Each of four folding arms on a drone turns about a vertical post, which also ties the frame's bottom plate to its deck.

Heights are measured from the bottom plate's top face.
- The deck's underside is at 46 mm. An M5 screw comes through each plate: 10 mm long, through 2 mm of plate below and 3 mm above.
- The arm's bush has an 8 mm bore. It sits at 0.5 to 8.5 mm on front arms and at 37.5 to 45.5 mm on rear arms; one post should serve both.
- Other hinge pieces with bores of 8.1 mm and more drop over it from above.
- Springs in the hinge push the two plates apart with 700 N.
- It must be possible to hold the post while the lower screw is tightened, before the other pieces drop over it.
- Outdoor use without grease. 4,000 a year.

Every piece of the hinge drops over this post, so nothing may stand proud of its diameter. It is a plain bar of stainless 303, turned to 7.96 mm, which leaves 0.04 mm in the bush, and 46 mm long to set the distance between the plates. Stainless steel needs no plating that would wear off in the bush.

Both ends are tapped M5 to 10.5 mm, deeper than the 8 mm and 7 mm that the screws enter. A 4.2 mm bore runs right through and saves weight. Round the thread about 30 mm² of steel remain, so 700 N makes 23 MPa.

Two flats, 7 mm apart, take a spanner. They lie 20 to 26 mm up, between the two heights at which a bush can run, so the same post fits front and rear.

The part in build123d (millimetres):

```python
"""Pivot post."""

from build123d import *

PLATE_T, BOTTOM_T, ARM_T, LINER_T = 3, 2, 8, 0.5
GAP = ARM_T + 2 * LINER_T
BAY_H = 34
BOTTOM_Z = 49
BOTTOM_TOP = BOTTOM_Z + BOTTOM_T
MID_Z = BOTTOM_TOP + GAP
MID_TOP = MID_Z + PLATE_T
DECK_Z = MID_TOP + BAY_H
FLAT_L = 6
PIVOT_FLATS = (7, 20)
PIVOT_D = 8
PIVOT_PLAY = 0.04
PIVOT_THREAD_L = 10.5
PIVOT_BORE = 4.2
PIVOT_L = DECK_Z - BOTTOM_TOP
UP = (Align.CENTER, Align.CENTER, Align.MIN)
OVER = Rot(180, 0, 0)
SIDES = (-1, 1)


def post(d, length, thread_d, thread_l, flats, neck=None):
    """Tapped at both ends, with two spanner flats; neck: the diameter and length of a spigot at its top."""
    across, flat_z = flats
    with BuildPart() as piece:
        Cylinder(d / 2, length - (neck[1] if neck else 0), align=UP)
        if neck:
            Cylinder(neck[0] / 2, length, align=UP)
        rims = piece.edges().filter_by(GeomType.CIRCLE).group_by(Axis.Z)
        chamfer(rims[0] + rims[-1], 0.3)
        with Locations(*[(0, side * (across + d) / 2, flat_z) for side in SIDES]):
            Box(d, d, FLAT_L, align=UP, mode=Mode.SUBTRACT)
        with Locations(OVER, Pos(0, 0, length)):
            Hole(thread_d / 2, thread_l)
    return piece.part


with BuildPart() as piece:
    add(post(PIVOT_D - PIVOT_PLAY, PIVOT_L, 5, PIVOT_THREAD_L, PIVOT_FLATS))
    Hole(PIVOT_BORE / 2)

result = piece.part
```
